A 130 mm aluminium hub turns on two 60 × 95 × 18 ball bearings, pushed into a 94.95 mm bore until the first lies 6 mm below the hub's inner face, and something must hold their outer rings in. That face has six M8 threads, 18 mm deep, on a 112 mm circle; a fixed 70 mm shaft passes through the middle, and its 104 mm flange stands 28 mm from the face. When the 160 kg robot leans 25 degrees and hits a bump, up to 7 kN push along the shaft; the place is dry, and we build 100 a year.

Only the outer rings may be touched, so the part is a flanged ring: 130 mm outside like the hub, with an 86 mm bore that clears the shaft by 8 mm all round. A 6 mm spigot reaches down to the bearing and gives it a land 3.4 mm wide.

The ring doesn't centre anything, so the spigot is 94.79 mm, an easy 0.16 mm loose in the bore. The flange is 8 mm thick. With 7 kN acting about 11 mm inside the screw circle, bending between the holes is some 24 MPa, far below what 6061 stands, and M8 × 20 screws keep 12 mm of thread in the hub.

It is turned from tube, which wastes little, and drilled with six 9 mm holes. The edges have 0.5 mm chamfers.

The model, in CadQuery:

```python
"""Hub cap. z runs along the shaft from the robot's centre: the hub's inner face lies at z = 224, and the spigot points to +z."""

import cadquery as cq

HUB_Z = 224
HUB_D = 130
HUB_PCD = 112
HUB_BEARING = (60, 95, 18)
BEARING_Z, RETAINER_BORE, HUB_CAP_T = 230, 86, 8
HUB_PLAY = 0.16
HUB_SEAT = HUB_BEARING[1] - 0.05  # P7, bored to its tight half, as the outer rings turn under the load: 0.027 to 0.059 tight at 20 C, but at 60 C the aluminium has outgrown them by 0.044, so retaining compound must hold the looser ones; as drawn, the fit takes 0.026 of the bearings' 0.038 to 0.061 inner play
LEAD = 0.5
CLEAR = {3: 3.4, 4: 4.5, 5: 5.5, 6: 6.6, 8: 9, 10: 11}  # ISO 273


def make_hub_cap():
    """A ring on the hub's inner face, whose spigot holds the bearings' outer rings."""
    spigot_r = (HUB_SEAT - HUB_PLAY) / 2
    return (
        cq.Workplane("XY", origin=(0, 0, HUB_Z - HUB_CAP_T))
        .circle(HUB_D / 2)
        .extrude(HUB_CAP_T)
        .faces(">Z").edges().chamfer(LEAD)
        .faces(">Z").workplane()
        .circle(spigot_r)
        .extrude(BEARING_Z - HUB_Z)
        .faces(">Z").workplane()
        .hole(RETAINER_BORE)
        .faces("<Z or >Z").edges().chamfer(LEAD)
        .faces("<Z").workplane()
        .polarArray(HUB_PCD / 2, 0, 360, 6)
        .hole(CLEAR[8], HUB_CAP_T)
    )


result = make_hub_cap()
```
